- Mount, glued inside a large plastic cover, that holds the cover on a ball stud and lets it be pulled off by hand.
- Datum: centre of the ball.
- Ball: 10 mm across, on a neck of 6.4 mm.
- Inside face of the cover: 16 mm from the datum along the stud, leaning by 10° against it. The cover is 4 mm thick and must not show the mount.
- Load: 50 N across each stud. The heaviest cover, about 11 kg on four mounts, puts 27 N on each, but two of them may carry nearly all of it.
- Taken off for service a few times a year, indoors.
- 600 a year.

The ball has to snap in, and the cover leans by 10° behind it. Powder-printed PA12 makes both in one piece: it is tough enough for a snap, and 600 a year need no mould.

Four arms, parted by 1.2 mm slots, close round the ball, drawn 0.03 mm clear of its widest part. Their lips reach 0.5 mm inside the ball's radius, so each arm springs out by that much and closes behind it. The mouth flares to guide the ball in, and the lips stay clear of the neck. The bevel at the top of the hollow reaches 0.03 mm into the ball's place, so the ball settles 0.04 mm toward the mouth, which does no harm. Powder printing strays by 0.2 to 0.3 mm, far more than this play: try the first prints on a ball, and correct the hollow before the batch is printed.

Toward the cover the body widens to a pad 34 mm across. It spreads the load over the thin skin and gives the glue about 900 mm². The pad is cut off at 10°, so it lies flat on the cover while the arms stay in line with the stud.

The part in OpenSCAD (millimetres):

```openscad
// Socket 10. Four arms that close behind the ball, on a pad that leans by tilt.

$fn = 96;

BALL_D = 10;
BALL_STAND = 16;
SOCKET_D = 34;
SOCKET_BARB = 0.5;

tilt = 10;

r = BALL_D / 2 + 0.03;
top = BALL_STAND + 6;
eps = 0.01;

// A slot through the arms, open at their tips.
module slot(x, y) {
    translate([-x / 2, -y / 2, -5 - eps])
        cube([x, y, 12.5 + eps]);
}

difference() {
    rotate_extrude()
        polygon([
            [BALL_D / 2 - SOCKET_BARB, -2.8],
            [r + 0.8, -5],
            [r + 1.8, -5],
            [r + 1.8, 8],
            [SOCKET_D / 2, 9],
            [SOCKET_D / 2, top],
            [0, top],
            [0, r],
            [2, r],
            [r, 2],
            [r, -1],
            [BALL_D / 2 - SOCKET_BARB, -2.3]
        ]);

    slot(SOCKET_D, 1.2);
    slot(1.2, SOCKET_D);

    // The leaning face of the pad.
    translate([0, 0, BALL_STAND - 0.04])
        rotate([0, tilt, 0])
            translate([-SOCKET_D, -SOCKET_D, 0])
                cube([2 * SOCKET_D, 2 * SOCKET_D, SOCKET_D]);
}
```
